- The cutting blade of one-handed bypass shears, for green stems up to 18 mm.
- Datum: pivot axis, shearing plane z = 0, y toward the jaws, jaws open. The blade lies in front of z = 0.
- It centres on an 11.03 mm bush and is driven by a rivet in a 4 mm hole at (-15, 15.2), with 1.2 kN.
- A flat counter-blade slides on z = 0, so nothing may stand out there. Its throat is an arc of 36.9 mm radius about (-19.9, 46.9), and its tip lies about 72 mm from the pivot.
- Closing turns the blade 47 degrees clockwise, seen from the front.
- Sap and rain; owners rarely oil it.
- It must look gold. Vacuum coating isn't available.
- 200,000 a year.

To hold a thin edge I take O1 tool steel, blanked from 3 mm strip, hardened, and ground to 2.8 mm on both faces. Nickel plating under a gold flash gives the colour without vacuum coating and slows rust.

The edge is a convex arc of 46.1 mm radius. Against the concave throat it crosses from root to tip, so it slices the stem a little at a time. The flat side lies on the shearing plane. On the front, an 11 degree bevel about 13 mm wide keeps the blade thin in the wood, and a 25 degree hone on the last 0.7 mm backs the edge.

The bore is ground to 11.07 mm, 0.04 mm over the bush. The rivet hole is countersunk to 6.4 mm on the flat side, so that the head can sit below the sliding face.

The model, in FreeCAD:

```python
"""Blade."""

from math import cos, radians, sin, tan

import FreeCAD as App
import Part
from FreeCAD import Vector

PLATE = 2.8
EDGE_CENTRE, EDGE_R = (-46.1, 13.2), 46.1
EDGE_FROM, EDGE_TO = 4, 81.5  # degrees about its centre, from the root to the tip
BLADE_HEEL = [(-11.2, -14, 13), (3, -14, 8), (9.5, -5, 10), (9.5, 9.3, 5), (2, 16.5, 2)]
BEVEL, HONE, HONE_W = 11, 25, 0.7
DRIVE_AT = (-15, 15.2)
DRIVE_HOLE = 4
DRIVE_HEAD_D = 6
RIVET_SUNK = 0.2
DRIVE_SINK_D = DRIVE_HEAD_D + 2 * RIVET_SUNK
BLADE_BORE = 11.07

Z = Vector(0, 0, 1)


def polar(r, angle):
    return r * cos(radians(angle)), r * sin(radians(angle))


def on_edge(angle):
    x, y = polar(EDGE_R, angle)
    return Vector(EDGE_CENTRE[0] + x, EDGE_CENTRE[1] + y, 0)


def blade_blank():
    root, tip = on_edge(EDGE_FROM), on_edge(EDGE_TO)
    heel = Part.makePolygon([tip, *[Vector(x, y, 0) for x, y, _ in BLADE_HEEL], root])
    edge = Part.Arc(root, on_edge((EDGE_FROM + EDGE_TO) / 2), tip).toShape()
    blank = Part.Face(Part.Wire([*heel.Edges, edge])).extrude(Vector(0, 0, PLATE))
    for x, y, r in BLADE_HEEL:
        at = Vector(x, y, PLATE / 2)
        corner = min(blank.Edges, key=lambda e: e.CenterOfMass.distanceToPoint(at))
        blank = blank.makeFillet(r, [corner])
    return blank


hone, top = tan(radians(HONE)), PLATE + 1
width = HONE_W + (top - HONE_W * hone) / tan(radians(BEVEL))
centre = Vector(*EDGE_CENTRE, 0)
section = [(1, -hone), (1, top), (-width, top), (-HONE_W, HONE_W * hone)]
points = [centre + Vector(EDGE_R + x, 0, z) for x, z in section]
profile = Part.Face(Part.makePolygon([*points, points[0]]))
profile.rotate(centre, Z, EDGE_FROM)
bevel = profile.revolve(centre, Z, 90)

bore = Part.makeCylinder(BLADE_BORE / 2, PLATE + 2, Vector(0, 0, -1))
drive_hole = Part.makeCylinder(DRIVE_HOLE / 2, PLATE + 2, Vector(*DRIVE_AT, -1))
drive_sink = Part.makeCone(DRIVE_SINK_D / 2, 0, DRIVE_SINK_D / 2, Vector(*DRIVE_AT, 0))

result = blade_blank().cut(bevel).cut(bore).cut(drive_hole).cut(drive_sink)
Part.show(result)
```
